- Rolls along a 16 mm tube and presses it into the groove of a standing die.
- Datum: the roller's own axis and the tube plane.
- Pin: 17.92 mm in diameter, fixed, greased.
- Yoke: flat cheeks 30 mm apart, centred on the tube plane; its back wall is 29 mm from the axis.
- Die: its groove is 11 mm deep and the tube rests on the bottom, so 5 mm of tube stand out. The die's rim reaches 14 mm to each side of the tube plane and must not be touched.
- Load: 8.05 kN across the axis in the heaviest job, turning slowly.
- The tube may be soft copper or hard stainless and must come out unmarked.
- 3,000 a year.

Only 5 mm of the tube stand out of the die, so the roller's groove is 4.5 mm deep and leaves 0.5 mm between the rims when closed right up. It is cut to a radius of 8.5 mm, half a millimetre over the tube's, with its root at 35 mm diameter. The rims are 44 mm across, 7 mm clear of the yoke's back, and their inner edges are rounded to R2 so that they don't score the tube.

Stainless tube and a plain bearing both wear the surface, so I turn the roller from 16MnCr5, case-harden it and grind it. The bore of 18 mm gives 0.08 mm of play. Over its length of 29.6 mm the pressure is 8,050 / (17.92 x 29.6) = 15 MPa, low enough for grease without a bushing.

The grooved body is 26 mm wide. Hubs 28 mm across stand 1.8 mm proud on each side, so only they can rub on the cheeks, with 0.4 mm of play in all.

The part in FreeCAD (millimetres):

```python
"""Roller."""

import math

import FreeCAD as App
import Part
from FreeCAD import Vector

TUBE_D = 16
CHAMFER = 0.8
GROOVE_W = TUBE_D + 1
YOKE_GAP = 30
ROLLER_D, ROLLER_H, ROLLER_ROOT_D, ROLLER_EDGE = 44, 26, 35, 2
ROLLER_HUB_D, ROLLER_HUB_FILLET, ROLLER_L = 28, 0.8, YOKE_GAP - 0.4
PIN_D = 18


def cylinder(d, h):
    """Cylinder along Z, centred on the origin."""
    return Part.makeCylinder(d / 2, h, Vector(0, 0, -h / 2))


def circles(shape, d, z):
    """The circular edges of diameter d around the Z axis, at heights z and -z."""
    return [
        e
        for e in shape.Edges
        if abs(e.Length - math.pi * d) < 1e-3
        and abs(abs(e.CenterOfMass.z) - z) < 1e-3
    ]


groove_r = (ROLLER_ROOT_D + GROOVE_W) / 2
groove = Part.makeTorus(groove_r, GROOVE_W / 2)
hub = cylinder(ROLLER_HUB_D, ROLLER_L)

# height at which the groove breaks through the rim
lip_z = math.sqrt((GROOVE_W / 2) ** 2 - (groove_r - ROLLER_D / 2) ** 2)

roller = cylinder(ROLLER_D, ROLLER_H).cut(groove)
roller = roller.makeFillet(ROLLER_EDGE, circles(roller, ROLLER_D, lip_z))
roller = roller.makeChamfer(CHAMFER, circles(roller, ROLLER_D, ROLLER_H / 2))
roller = roller.fuse(hub).removeSplitter()

# the two circles where the hub meets the roller's end faces
hub_roots = circles(roller, ROLLER_HUB_D, ROLLER_H / 2)
roller = roller.makeFillet(ROLLER_HUB_FILLET, hub_roots)
roller = roller.cut(cylinder(PIN_D, ROLLER_L))

result = roller
Part.show(result)
```
